- What it does: keeps a posable arm in a toy robot's shoulder and squeezes the washer whose friction holds the pose.
- Datum: the end of the arm's peg, on the pivot axis.
- Peg: 6.85 mm across, with two flats 5 mm apart that run 1.7 mm up from its end, and a central pilot for a 2.6 mm screw.
- Washer: silicone, 13.2 mm outside, 7.2 mm inside, 2 mm thick. It lies between this part and the hub, whose face is 3.1 mm from the peg's end, and should be squeezed to 1.6 mm.
- The arm turns 121 degrees each way against about 0.15 N m of friction, thousands of times. The screw must not work loose.
- Pull along the peg: 90 N.
- Needed: 200,000 a year.

A screw that also carried the friction would unwind as the arm swings. So the disc has a pocket with two flats, 5.2 mm apart, and turns with the peg.

The pocket is 1.5 mm deep and its floor lands on the peg's end. That puts the disc's face 1.6 mm from the hub, and the squeeze no longer depends on how hard the screw is driven.

The disc is 13.2 mm across, to cover the whole washer, and 2.7 mm thick. That leaves a 1.2 mm floor under the screw head. A 90 N pull shears it round the 4.9 mm head with 90 / (π x 4.9 x 1.2) = 4.9 MPa, which ABS bears easily. The screw's hole is 2.9 mm.

Injection moulding forms the pocket and hole in one shot, and the back is flat for the parting line and gate.

The model, in FreeCAD:

```python
"""Arm retainer. Turns with the peg by two flats, so that its screw carries no torque."""

import FreeCAD as App
import Part
from FreeCAD import Vector

RIB = 1.2
CLEAR_D = 2.9
WASHER_W = 3
JOURNAL_D = 7
JOURNAL_FLATS = 5
FLATS_L = 1.5
ARM_RETAINER_D = JOURNAL_D + 0.2 + 2 * WASHER_W

disc = Part.makeCylinder(ARM_RETAINER_D / 2, RIB + FLATS_L, Vector(0, 0, -RIB))
hole = Part.makeCylinder(CLEAR_D / 2, RIB + FLATS_L, Vector(0, 0, -RIB))

socket = Part.makeCylinder(JOURNAL_D / 2 + 0.05, FLATS_L)
flats = Part.makeBox(
    JOURNAL_FLATS + 0.2,
    2 * JOURNAL_D,
    FLATS_L,
    Vector(-(JOURNAL_FLATS + 0.2) / 2, -JOURNAL_D, 0),
)
socket = socket.common(flats)

result = disc.cut(hole).cut(socket).removeSplitter()
Part.show(result)
```
